- Turns a robot's tool flange through a 90° bevel mesh, 3 to 1, from a belt pulley at the shaft's other end.
- Distances run along the shaft from the point where it crosses the tool axis.
- Wheel: 48 straight teeth, module 1.5, 20° pressure angle; backlash 0.03 mm, set by a 0.5 mm shim in front of the first bearing.
- Bearings, both of 10 mm bore: from 38 to 47, and from 79 to 84. A spacer lies between them.
- Pulley: 10 mm bore, from 84, with a keyway for a 3 × 3 key. An end washer bears on it at 95.5 and must clamp the whole row.
- A hollow flange tail, Ø53, turns about the tool axis.
- 4 N m peak, about 315 rpm, reversing; greased teeth.
- Yearly need: 800.

A ratio of 3 to 1 against 48 teeth gives 16. At the small end of so small a pinion the tooth roots lie only 8.6 mm from the centre. A 10 mm bore with a keyway would leave some 2 mm of metal, so pinion and shaft are one piece. It is turned from 16MnCr5, the teeth and key seat are milled, and it is case hardened for the reversing mesh; the threaded end stays soft.

The teeth start 30.5 mm from the tool axis, 4 mm clear of the flange tail. Behind them a 15 mm collar ends at 37.5 and backs the shim. From there the shaft is a plain 10 mm, so everything slides on from one end.

It stops at 95, half a millimetre short of the washer, so the M4 end screw clamps the row and not the shaft. At the key seat, counting only an 8.2 mm core with the M4 thread through it, 4 N m gives 39 MPa.

The part in CadQuery (millimetres):

```python
"""Bevel shaft."""

import math
import cadquery as cq

LEAD = 0.5  # lead-in chamfer of seats and spigots

MODULE = 1.5
SHIM = 0.5
SHAFT_BEARING_Y = -38  # ball bearing 6200
BEVEL_PINION, BEVEL_WHEEL, BEVEL_BACKLASH = 16, 48, 0.03  # 3 arcmin at the flange, set by the shims; the hard flanks are polished by tumbling, not lapped
BEVEL_TOE = 30.5
BEVEL_HEEL = 36.5
SHAFT_D, SHAFT_END, SHAFT_KEY = 10, 95, (3, 10)  # DIN 6885 B key 3 x 3 x 10, flush with the shaft's end
KEY_SEAT = 1.8  # its depth in the shaft
SHAFT_TAP = (4, 0.7, 10)  # size, pitch, depth


def involute(r, teeth, thinning):
    """Half a tooth's angle at radius r; pressure angle 20 degrees."""
    base = MODULE * teeth / 2 * math.cos(math.radians(20))
    roll = math.acos(min(base / r, 1))
    return (math.pi / 2 - thinning / MODULE) / teeth + math.tan(math.radians(20)) - math.radians(20) - math.tan(roll) + roll


def bevel_gap(teeth, mate):
    """Half a tooth gap at the heel, root first, as points (radius, across, height) seen from the apex; every flank is ruled toward the apex."""
    cone = math.atan2(teeth, mate)
    virtual = teeth / math.cos(cone)
    pitch, distance = MODULE * virtual / 2, MODULE * math.hypot(teeth, mate) / 2
    points = []
    for depth in (-1.2, -0.6, -0.2, 0.2, 0.6, 1.3):
        r = pitch + depth * MODULE
        half = (math.pi / virtual - involute(r, virtual, BEVEL_BACKLASH / 2)) / math.cos(cone)
        radius, height = r * math.cos(cone), distance * math.cos(cone) - depth * MODULE * math.sin(cone)
        points.append((radius * math.cos(half), max(radius * math.sin(half), 0.62), height))
    return points


def bevel_tip(teeth, mate):
    """The tip cone's radius for each millimetre of height."""
    return math.tan(math.atan2(teeth, mate) + math.atan(2 / math.hypot(teeth, mate)))


def cut_bevel(blank, teeth, mate, start):
    """Takes the gaps of a straight bevel gear out of the blank; the first lies at the angle start."""
    half = bevel_gap(teeth, mate)
    rim = [cq.Vector(r, -w, h) for r, w, h in half[::-1]] + [cq.Vector(*p) for p in half]
    near, far = [[p * share for p in rim] for share in (0.7, 1.12)]
    cone = math.atan2(teeth, mate)
    axis = cq.Vector(math.sin(cone), 0, math.cos(cone))
    ends = [cq.Wire.makePolygon([p * (end[0].dot(axis) / p.dot(axis)) for p in end], close=True) for end in (near, far)]
    gap = cq.Workplane(obj=cq.Solid.makeLoft(ends, True))
    for k in range(teeth):
        blank = blank.cut(gap.rotate((0, 0, 0), (0, 0, 1), start + 360 * k / teeth))
    return blank


def bevel_shaft_profile():
    slope, shoulder, r = bevel_tip(BEVEL_PINION, BEVEL_WHEEL), -SHAFT_BEARING_Y - SHIM, SHAFT_D / 2
    heel = BEVEL_HEEL - 1
    return [(slope * BEVEL_TOE, BEVEL_TOE), (slope * heel, heel), (slope * heel, BEVEL_HEEL), (7.5, BEVEL_HEEL), (7.5, shoulder), (r, shoulder),
            (r, SHAFT_END - LEAD), (r - LEAD, SHAFT_END), (0, SHAFT_END), (0, BEVEL_TOE)]


shaft = cq.Workplane("XZ").polyline(bevel_shaft_profile()).close().revolve(360, (0, 0), (0, 1))
shaft = cut_bevel(shaft, BEVEL_PINION, BEVEL_WHEEL, 180 / BEVEL_PINION)

key_seat = (
    cq.Workplane("YZ", origin=(SHAFT_D / 2 - KEY_SEAT, 0, SHAFT_END))
    .slot2D(2 * SHAFT_KEY[1] + SHAFT_KEY[0], SHAFT_KEY[0], 90)
    .extrude(3)
)
shaft = shaft.cut(key_seat)

size, pitch, depth = SHAFT_TAP
result = (
    shaft.faces(">Z")
    .workplane(origin=(0, 0, SHAFT_END))
    .cboreHole(size - pitch, size, depth, depth + 3 * pitch)
)
```
